- Carries a small servo's motor, sensor and gears. Datum: middle of the servo's base, z up, lead at −x; mm.
- Cover meets it at z 7.6 (32.0 x 16.2 outline), top case at z 19.8.
- Motor: 13 can, x 8.2, face z 18.1, boss 4.0 x 0.6, M1.6 screws at y ±4.5. Its 2.6 pinion reaches z 21.1 and drives a 12.6 wheel at x 1.0, z 20.1 to 20.9.
- Sensor: 8 body, x −7.6, face z 18.1, collar 3.0 x 1.2, 2 mm shaft upward, ear screws 5.6 either side at z 15.2.
- Bearing on the sensor's axis: bore 5, z 21.1 to 23.6, 170 N sideways.
- Bush 3 x 1.5: x 1.0, top z 20.1.
- Gear pin 1.5: x 8.2, from z 22.1, inside a gear hollowed to 5.8 below z 23.7.
- Board top z 2.9, notched at x −10.5 and 0.4; hold it down.
- Lead grommet 4.7 x 2.6, z 7.2.
- Case screws 1.6 at (±13.9, ±6.0).
- 30,000 a year.

One moulding should locate the lower end of every axis, because the gear centres depend on it. I choose PA6-GF30 for stiffness, with a 1.7 mm deck between motor and gears.

The gear pin stands on the motor's own axis, right above the pinion. A 5.3 mm hood therefore rises from the deck, open towards the wheel, and grips the pin over about 1.2 mm. A core from below passes through the deck to form the room under it, so no slide is needed.

The bearing boss is bored for the sensor's shaft. It is cut flat on one side, since the 12.6 mm wheel would otherwise run into it; the flat leaves 0.2 mm.

The motor pocket is 13.1 mm at the deck and joins the end and side walls, which take its heat. Four ribs run down the side walls, with tongues that enter the board's notches and shoulders that press on its top. Walls have 0.5 degrees of draft, and a 0.6 mm rim locates the top case.

CAD program (build123d, mm):

```python
"""Middle case."""

import math
from collections import namedtuple
from build123d import *

CASE_L, CASE_W, CASE_R = 32.0, 16.2, 0.9  # at the lower seam
LOWER_SEAM = 7.6
UPPER_SEAM = 19.8
DRAFT = 0.5
WALL = 0.9
COVER_WALL = 1.25
LAP, LAP_PLAY, LAP_LEAD, LIP_H, RIM_H, RIM_T = 0.55, 0.03, 0.3, 0.6, 0.6, 0.8  # each seam is a half lap; the screw bosses meet face to face
DECK_Z = 18.1  # underside of the gear deck
SCREW_X, SCREW_Y, BOSS_R, LONG_BOSS_R = 13.9, 6.0, 1.65, 1.8
SCREW_CLEAR = 1.8
LEAD_IN, INSIDE_R = 0.3, 0.3
FIT, END_FLOAT = 0.1, 0.1  # what a moulded seat and a stack between two mouldings leave free
CLAMP_XS = (-10.5, 0.4)
CLAMP_T = 0.8
CLAMP_Y = 4.9
TONGUE_Y = 5.8
TONGUE_H = 0.7
OUT_X, CENTRE_X, END_X = -7.6, 1.0, 8.2  # output
ADDENDUM = 0.9
DEDENDUM = 1.15
BACKLASH = 0.01
MOTOR_DEDENDUM, MOTOR_BACKLASH = 1.35, 0.06  # the first mesh runs free wherever the motor stands in its seat
Gear = namedtuple("Gear", "module teeth shift z0 z1 dedendum backlash", defaults=(DEDENDUM, BACKLASH))  # z0 and z1 are the heights of the faces
WHEEL_1 = Gear(0.2, 62, -0.4, 20.1, 20.9, MOTOR_DEDENDUM, MOTOR_BACKLASH)
BELL_ROOF = 23.7
PIN_D = 1.5
END_PIN_Z = 22.1
END_PIN_SEAT = PIN_D - 0.015
BUSH_D, BUSH_L, BUSH_GRIP, BUSH_BOSS, BUSH_PROUD = 3.0, 1.5, 0.03, 4.8, 0.15
DECK_BUSH_Z = WHEEL_1.z0 - BUSH_L
HOOD_D, HOOD_BORE, HOOD_WINDOW, HOOD_TOP, HOOD_MOUTH, HOOD_BOSS = 5.3, 3.0, 21.3, 22.3, 7.5, 3.6
GEAR_ROOM = 0.2  # between a wheel's tips and the case
BEARING_BORE = 5.0
BEARING_W = 2.5
BEARING_INNER = 6.1
LOWER_BEARING_Z = 21.1
MOTOR_D = 13.0
MOTOR_NOSE = 4.0
MOTOR_NOSE_H = 0.6
MOTOR_SCREW_Y = 4.5
MOTOR_SCREW = 1.6
MOTOR_SCREW_HEAD = 3.2
MOTOR_SCREW_SEAT = 19.4
POCKET_PLAY, POCKET_T = 0.05, 0.9  # the pocket lies close round the can, and leads its heat to three walls
POT_D = 8.0
POT_COLLAR = 3.0
POT_COLLAR_H = 1.2
POT_SHAFT = 2.0
POT_EAR_X = 5.6
POT_EAR_W = 2.6
POT_EAR_Z = 15.2
POT_SCREW_L = 4.0
POT_PILOT = 1.2
BOARD_W = 13.2
BOARD_T = 0.8
BOARD_Z = 2.1
LEAD_Z = 7.2
GROMMET_WINDOW = (4.7, 2.4)
GROMMET_FLANGE = (6.6, 4.2)
NOTCH_R = 0.5
CORNERS = [(sx * SCREW_X, sy * SCREW_Y) for sx in (-1, 1) for sy in (-1, 1)]
POT_SCREWS = [(OUT_X + side * POT_EAR_X, 0) for side in (-1, 1)]
MOTOR_SCREWS = [(END_X, side * MOTOR_SCREW_Y) for side in (-1, 1)]
UPPER_INSET = (UPPER_SEAM - LOWER_SEAM) * math.tan(math.radians(DRAFT))
LIP_TOP, BOARD_TOP = LOWER_SEAM + LIP_H, BOARD_Z + BOARD_T
LOWER_SEAT_TOP = LOWER_BEARING_Z + BEARING_W


def outline(z, inset=0.0):
    """The case in plan, drawn in by inset."""
    with BuildSketch(Plane.XY.offset(z)) as plan:
        RectangleRounded(CASE_L - 2 * inset, CASE_W - 2 * inset, max(CASE_R - inset, 0.5))
    return plan.sketch


def room_plan(z, inset, boss=BOSS_R):
    """The room inside the walls, less the four screw bosses."""
    with BuildSketch(Plane.XY.offset(z)) as plan:
        Rectangle(CASE_L - 2 * inset, CASE_W - 2 * inset)
        with GridLocations(2 * (SCREW_X - boss + 5), 2 * (SCREW_Y - boss + 5), 2, 2):
            RectangleRounded(10, 10, boss, mode=Mode.SUBTRACT)
        fillet(plan.vertices().filter_by(lambda v: abs(v.X) > CASE_L / 2 - inset - 0.01 or abs(v.Y) > CASE_W / 2 - inset - 0.01), 1.5 * INSIDE_R)
    return plan.sketch


def drafted(plan, start, end, angle=DRAFT, edge=INSIDE_R):
    """A plan at start, drawn in by the draft toward end, where its edge is rounded."""
    way = (0, 0, math.copysign(1, end - start))
    with BuildPart() as p:
        extrude(plan, abs(end - start), dir=way)
        draft(p.faces().filter_by(Plane.XY, reverse=True), Plane((0, 0, start), z_dir=way), angle)
        if edge:
            fillet(at_level(p.part, end), edge)
    return p.part


def tongue(z, inset, height):
    """The inner half of a seam's lap, with its lead-in."""
    with BuildPart() as p:
        extrude(outline(z, inset), height)
        chamfer(at_level(p.part, z + height), LAP_LEAD)
    return p.part


def discs(z, d, *places):
    with BuildSketch(Plane.XY.offset(z)) as plan:
        with Locations(*places):
            Circle(d / 2)
    return plan.sketch


def turned(points, x=0.0, y=0.0):
    """A solid of revolution about an upright axis, from its (diameter, z) corners."""
    with BuildPart() as p:
        with BuildSketch(Plane.XZ):
            Polygon(*[(d / 2, z) for d, z in points], align=None)
        revolve(axis=Axis.Z)
    return Pos(x, y) * p.part


def seat(d, mouth, floor, x=0.0, y=0.0, lead=LEAD_IN, taper=0.0):
    """The room of a round seat or bore with a lead-in at its mouth."""
    way = math.copysign(lead, floor - mouth)
    end = d - 2 * abs(floor - mouth) * math.tan(math.radians(taper))
    return turned([(0, mouth), (d + 2 * lead, mouth), (d, mouth + way), (end, floor), (0, floor)], x, y)


def at_level(shape, z):
    """The edges that lie flat at a height."""
    return shape.edges().filter_by(lambda e: abs(e.bounding_box().min.Z - z) < 1e-3 and abs(e.bounding_box().max.Z - z) < 1e-3)


def grommet_notch(up):
    """Half of the grommet's window and the pocket for its flange, in the wall above (up = 1) or below the lower seam."""
    with BuildPart() as p:
        for x, length, (w, h) in ((-CASE_L / 2 - 1, 1 + COVER_WALL, GROMMET_WINDOW), (-CASE_L / 2 + COVER_WALL, 1, GROMMET_FLANGE)):
            with BuildSketch(Plane.YZ.offset(x)):
                with Locations((0, LEAD_Z - up * 2)):
                    RectangleRounded(w, h + 4, NOTCH_R)
            extrude(amount=length)
    return p.part


def tip_d(gear):
    return gear.module * (gear.teeth + 2 * (ADDENDUM + gear.shift))


def pocket_plan(z):
    """The block round the motor: it fills the case's end, and runs from an arc about the can out to the side walls."""
    r = MOTOR_D / 2 + POCKET_PLAY + POCKET_T + (z - LIP_TOP) * math.tan(math.radians(DRAFT))
    with BuildSketch(Plane.XY.offset(z)) as plan:
        with Locations((END_X - r * math.sqrt(2) + 30 / math.sqrt(2), 0)):
            RectangleRounded(30, 30, r, rotation=45)
        Rectangle(CASE_L - WALL, CASE_W - WALL, mode=Mode.INTERSECT)
    return plan.sketch


def clamp_rib(x, side):
    """A rib down a side wall. Its shoulder bears on the board, and its tongue enters the board's notch."""
    edge, wall, tip = BOARD_W / 2, CASE_W / 2 - WALL / 2, BOARD_TOP - TONGUE_H
    lean = (DECK_Z - BOARD_TOP) * math.tan(math.radians(DRAFT))
    side_view = [(CLAMP_Y - lean, DECK_Z), (CLAMP_Y, BOARD_TOP), (TONGUE_Y, BOARD_TOP), (TONGUE_Y, tip + LEAD_IN), (TONGUE_Y + LEAD_IN, tip),
                 (edge - LEAD_IN, tip), (edge, tip + LEAD_IN), (edge + 0.06, LIP_TOP), (wall, LIP_TOP), (wall, DECK_Z)]
    end_view = [(CLAMP_T / 2 + lean, DECK_Z), (CLAMP_T / 2, BOARD_TOP), (CLAMP_T / 2 - 0.15, tip)]
    with BuildPart() as p:
        with BuildSketch(Plane.YZ.offset(x)):
            Polygon(*[(side * y, z) for y, z in side_view[::side]], align=None)
        extrude(amount=CLAMP_T, both=True)
        with BuildSketch(Plane.XZ):
            Polygon(*[(x - u, z) for u, z in end_view], *[(x + u, z) for u, z in end_view[::-1]], align=None)
        extrude(amount=CASE_W, both=True, mode=Mode.INTERSECT)
    return p.part


def hood_window(bottom):
    """The room under the hood: round the motor pinion, and open toward gear 1."""
    with BuildPart() as p:
        with BuildSketch(Plane.XY.offset(bottom)):
            with Locations((END_X, 0)):
                Circle(HOOD_D / 2 + 0.1)
            with Locations((HOOD_MOUTH, 0)):
                Rectangle(HOOD_D, 2 * HOOD_D, align=(Align.MIN, Align.CENTER), mode=Mode.SUBTRACT)
            with Locations((END_X, 0)):
                Circle(HOOD_BORE / 2)
        extrude(amount=HOOD_WINDOW - bottom)
    return p.part


pocket, boss_top = MOTOR_D + 2 * POCKET_PLAY, LOWER_SEAT_TOP - 0.2
mouth = pocket + 2 * (DECK_Z - LIP_TOP) * math.tan(math.radians(DRAFT))
with BuildPart() as p:
    extrude(outline(LOWER_SEAM), UPPER_SEAM - LOWER_SEAM, taper=DRAFT)
    add(drafted(room_plan(LOWER_SEAM, WALL, LONG_BOSS_R), LOWER_SEAM, DECK_Z), mode=Mode.SUBTRACT)
    extrude(outline(LOWER_SEAM, LAP), LIP_H, mode=Mode.SUBTRACT)
    add(grommet_notch(1), mode=Mode.SUBTRACT)
    # under the deck: motor pocket, the board's ribs, and the potentiometer's two bosses, one ribbed to the end wall
    loft([pocket_plan(DECK_Z), pocket_plan(LIP_TOP)], ruled=True)
    add(seat(mouth, LIP_TOP, DECK_Z, END_X, taper=DRAFT), mode=Mode.SUBTRACT)
    add([clamp_rib(x, side) for x in CLAMP_XS for side in (-1, 1)])
    with BuildSketch(Plane.XY.offset(POT_EAR_Z)):
        with Locations(*POT_SCREWS):
            Circle(POT_EAR_W / 2 + 0.1)
        with Locations(POT_SCREWS[0]):
            Rectangle(CASE_L / 2 - WALL / 2 + POT_SCREWS[0][0], 2 * WALL, align=(Align.MAX, Align.CENTER))
    extrude(amount=DECK_Z - POT_EAR_Z)
    # on the deck: locating rim, bearing boss with its shoulder, both flatted for wheel 1, bush boss, hood
    add(tongue(UPPER_SEAM, UPPER_INSET + LAP + LAP_PLAY, RIM_H))
    extrude(room_plan(UPPER_SEAM, UPPER_INSET + LAP + LAP_PLAY + RIM_T), RIM_H, mode=Mode.SUBTRACT)
    add(turned([(0, UPPER_SEAM), (BEARING_INNER, UPPER_SEAM), (BEARING_INNER, LOWER_BEARING_Z), (BEARING_BORE, LOWER_BEARING_Z),
                (BEARING_BORE, boss_top - LEAD_IN), (BEARING_BORE - 2 * LEAD_IN, boss_top), (0, boss_top)], OUT_X))
    with BuildSketch(Plane.XY.offset(UPPER_SEAM)):
        with Locations((CENTRE_X, 0)):
            Rectangle(tip_d(WHEEL_1) + 2 * GEAR_ROOM, BEARING_INNER)
    extrude(amount=boss_top - UPPER_SEAM, mode=Mode.SUBTRACT)
    extrude(discs(UPPER_SEAM, BUSH_BOSS, (CENTRE_X, 0)), WHEEL_1.z0 - BUSH_PROUD - UPPER_SEAM)
    add(turned([(0, UPPER_SEAM), (HOOD_D, UPPER_SEAM), (HOOD_D - 0.1, HOOD_TOP), (HOOD_BOSS, HOOD_TOP), (HOOD_BOSS - 0.1, BELL_ROOF), (0, BELL_ROOF)], END_X))
    add(hood_window(DECK_Z), mode=Mode.SUBTRACT)
    # seats and holes
    add(seat(MOTOR_NOSE + FIT / 2, DECK_Z, DECK_Z + MOTOR_NOSE_H + END_FLOAT, END_X), mode=Mode.SUBTRACT)
    add(seat(END_PIN_SEAT, BELL_ROOF, END_PIN_Z, END_X), mode=Mode.SUBTRACT)
    add(seat(BUSH_D - BUSH_GRIP, WHEEL_1.z0 - BUSH_PROUD, DECK_BUSH_Z, CENTRE_X), mode=Mode.SUBTRACT)
    extrude(discs(DECK_Z, POT_D + 2 * FIT, (OUT_X, 0)), END_FLOAT, mode=Mode.SUBTRACT)
    add(seat(POT_COLLAR + FIT, DECK_Z + END_FLOAT, DECK_Z + POT_COLLAR_H + END_FLOAT, OUT_X), mode=Mode.SUBTRACT)
    extrude(discs(DECK_Z, POT_SHAFT + 3 * FIT, (OUT_X, 0)), boss_top - DECK_Z, mode=Mode.SUBTRACT)
    extrude(discs(DECK_Z, MOTOR_SCREW + 2 * FIT, *MOTOR_SCREWS), UPPER_SEAM - DECK_Z, mode=Mode.SUBTRACT)
    extrude(discs(MOTOR_SCREW_SEAT, MOTOR_SCREW_HEAD + 2 * FIT, *MOTOR_SCREWS), UPPER_SEAM - MOTOR_SCREW_SEAT, mode=Mode.SUBTRACT)
    for x, y in POT_SCREWS:
        add(seat(POT_PILOT, POT_EAR_Z, POT_EAR_Z + POT_SCREW_L - 0.1, x, y, 0.2), mode=Mode.SUBTRACT)
    extrude(discs(DECK_Z, SCREW_CLEAR, *CORNERS), UPPER_SEAM + RIM_H - DECK_Z, mode=Mode.SUBTRACT)
    extrude(discs(DECK_Z, SCREW_CLEAR, *CORNERS), DECK_Z - LOWER_SEAM, dir=(0, 0, -1), taper=-DRAFT, mode=Mode.SUBTRACT)

result = p.part
```
